The front wheel of a small floor toy sits in a swivelling carrier. This part is the pivot, and it also keeps the carrier from falling out when the toy is lifted. The datum is the face on which the carrier turns.

- On the body side, an ABS bearing of 2.2 mm bore runs 13 mm from the datum. Its far end is a boss 4.6 mm across, and the bore's mouth there is chamfered to 2.8 mm.
- On the carrier side, an acetal hole of 1.93 mm goes 4.8 mm deep from the datum and is blind.
- The pivot goes in from the body side, after the carrier is in place, and must stay fixed in the carrier.
- End play: about 0.2 mm, without any setting by the operator.
- Loads: 1 N sideways at the floor, 26 mm from the datum; under a leaning hand, 17 N upward from the wheel, 6 mm behind the pivot.
- Splashes of water are likely. 100,000 a year.

Length does the setting here. The pin is pushed until it meets the floor of the blind hole, so an 18 mm shank leaves 18 - 13 - 4.8 = 0.2 mm of play under the head, whoever presses it.

The shank is 2 mm, which runs free in the 2.2 mm bearing and presses into the carrier, where it is knurled so that it neither turns nor creeps out. Bending at the datum is at most (17 N x 6 mm + 1 N x 26 mm) / 0.785 mm³ = 163 MPa, so soft steel is enough.

The head is 3.6 mm across and 0.8 mm thick. It has to bear outside the 2.8 mm chamfer and stay within the 4.6 mm boss. At this volume the pin is headed from wire, which forms the head without cutting, and then nickel plated against splashes. The other end has a 0.25 mm chamfer to find the hole.

The model, in CadQuery:

```python
"""Swivel pin. z = 0 is the underside of its head, and the shank runs along +z into the carrier; the face on which the carrier turns lies at z = 13.2."""

import cadquery as cq

SHAFT_D = 2
PIVOT_L = 18
PIVOT_HEAD = (3.6, 0.8)


def make_swivel_pin():  # knurled where it sits in the swivel; its head keeps the swivel on
    point = 0.25
    head = cq.Workplane("XY").circle(PIVOT_HEAD[0] / 2).extrude(-PIVOT_HEAD[1])
    return (
        cq.Workplane("XY")
        .circle(SHAFT_D / 2)
        .extrude(PIVOT_L)
        .faces(">Z")
        .edges()
        .chamfer(point)
        .union(head)
    )


result = make_swivel_pin()
```
